The lift's reducer hangs on its output shaft and would spin round with it. This part stops that, and nothing else holds the reducer.

Datum is the shaft's axis at the reducer's end face. The face has four M6 threads, 14 deep, on a 64 mm square. A clamp collar 45 mm across turns with the shaft just outside it. The fixed point is a 10 mm pin, level with the shaft and 130 mm away, in a rubber-metal bush 22 across and 16 long. The floor plate lies 46.5 mm below the axis. Peak torque is 60 N m, either way. Damp room, 20 a year.

Sixty newton metres on a 130 mm lever put 462 N on the pin. Four screws 45 mm from the axis carry the torque and this force, at most about 420 N each.

A flat S235 plate does the job: laser-cut, reamed for the bush and zinc plated. At 8 mm thick it is stressed to only about 7 MPa across the inner pair of screw holes, so strength doesn't set the thickness. The plate gives the bush a seat 7 mm long between its chamfers, and an M6 x 20 screw still reaches 12 mm into the reducer.

The hub is 84 mm high, which leaves 10 mm outside the screws' centres and 4.5 mm above the floor. From there the plate tapers to the eye, with 10 mm of metal beyond the bush. A 50 mm hole lets the collar turn with 2.5 mm to spare all round. The bush's seat is chamfered 0.5 mm at both faces for pressing in.

The part in FreeCAD (millimetres):

```python
"""Torque arm. Its origin is on the shaft's axis in the middle of the plate's thickness, 4 mm outside the reducer's end face; z runs along the shaft and y points up."""

import FreeCAD as App
import Part
from FreeCAD import Vector

DECK = 8
TORQUE_ARM = 130
TORQUE_HOLES = 64
TORQUE_RIM = 10
TORQUE_BUSH = (22, 16)
COLLAR_D = 45
CLEAR = {3: 3.4, 4: 4.5, 5: 5.5, 6: 6.6, 8: 9, 10: 11, 16: 18}  # ISO 273


def pair(pitch):
    return (-pitch / 2, pitch / 2)


def square(w, h):
    return [(x, y) for x in pair(w) for y in pair(h)]


def through(piece, points, d, thick):
    """Holes through a plate that lies about z = 0."""
    return piece.cut([Part.makeCylinder(d / 2, thick, Vector(x, y, -thick / 2)) for x, y in points])


def plate(outline, thick, radius):
    """A plate about z = 0, from its corners."""
    corners = [Vector(x, y, -thick / 2) for x, y in outline]
    face = Part.Face(Part.makePolygon(corners + corners[:1]))
    piece = face.extrude(Vector(0, 0, thick))
    uprights = [e for e in piece.Edges if e.BoundBox.ZLength > thick / 2]
    return piece.makeFillet(radius, uprights)


def lead_in(piece, radius, size=0.5):
    """Chamfers the round edges of that radius at both ends of a piece along z."""
    rims = [e for e in piece.Edges if isinstance(e.Curve, Part.Circle) and abs(e.Curve.Radius - radius) < 1e-6]
    return piece.makeChamfer(size, rims)


def make_torque_arm():  # the reducer hangs on the shaft, and this only keeps it from turning
    hub, eye = TORQUE_HOLES / 2 + TORQUE_RIM, TORQUE_BUSH[0] / 2 + TORQUE_RIM
    half = [(hub, hub), (-hub, hub), (-TORQUE_ARM - eye, eye)]
    p = plate(half + [(x, -y) for x, y in half[::-1]], DECK, 8)
    p = through(p, [(0, 0)], COLLAR_D + 5, DECK)
    p = through(p, square(TORQUE_HOLES, TORQUE_HOLES), CLEAR[6], DECK)
    p = through(p, [(-TORQUE_ARM, 0)], TORQUE_BUSH[0], DECK)
    return lead_in(p, TORQUE_BUSH[0] / 2)


result = make_torque_arm()
Part.show(result)
```
